Fourteen magnets turn round the stator of a water-filled motor. They need a backing that holds them and closes their magnetic circuit. Depths are from its end on the rotor cap.

- Cap: a spigot of 26.03 mm, 3.5 mm long, with a groove 0.2 mm deep at 1.3 to 2.1 mm. Pressed and bonded.
- Magnets: 4.2 mm wide, alternating poles, outer faces at radius 12.95, from depth 3.5 to 21.5. Glue takes 0.05 mm.
- Epoxy is cast between the magnets and over the open end of the bore, to keep water off it.
- Outside, a propeller hub slides over; its bore is 28.36 mm at depth 0 and widens from there.
- A fixed rim stands at depth 23.5.
- Torque to the cap: 0.32 N m. Salt water.
- Yearly need: 6,000.

The magnetic circuit must close through this part, which rules out aluminium and the usual non-magnetic stainless grades. It is S355 steel, turned from tube in one chucking so that bore and outside run true, then plated and e-coated against salt water.

The bore is 26 mm, which gives the spigot its press fit and the magnets their glue. The outside is 28 mm, so the hub slides over freely. That leaves a 1 mm wall. Half of each magnet's flux turns along it, 2.1 mm of magnet width into 1 mm of steel, so I use the room there is.

At 22.5 mm long it runs 1 mm past the magnets, which gives the cast epoxy a mouth to fill, and stops 1 mm short of the fixed rim. A groove faces the one in the spigot. Epoxy fills both and locks the joint. The torque puts only 25 N on the joint at the bore.

CAD program (CadQuery, mm):

```python
"""Rotor ring. The steel back of the magnets; the end on the cap is z = 0."""

import cadquery as cq

motor_d = 28
lead_in = 0.3
ring_bore = 26
ring_length = 22.5
lock_groove_start, lock_groove_width, lock_groove_depth = 1.3, 0.8, 0.2

r, bore = motor_d / 2, ring_bore / 2

# Half section (radius, z), for revolving.
ring = (
    cq.Workplane("XZ")
    .polyline([(bore + lead_in, 0), (r, 0), (r, lead_in - ring_length), (r - lead_in, -ring_length), (bore + lead_in, -ring_length),
               (bore, lead_in - ring_length), (bore, -lead_in)])
    .close()
    .revolve(360, (0, 0), (0, 1))
)
lock_groove = (
    cq.Workplane("XY", origin=(0, 0, -lock_groove_start))
    .circle(bore + lock_groove_depth)
    .extrude(-lock_groove_width)
)

result = ring.cut(lock_groove)
```
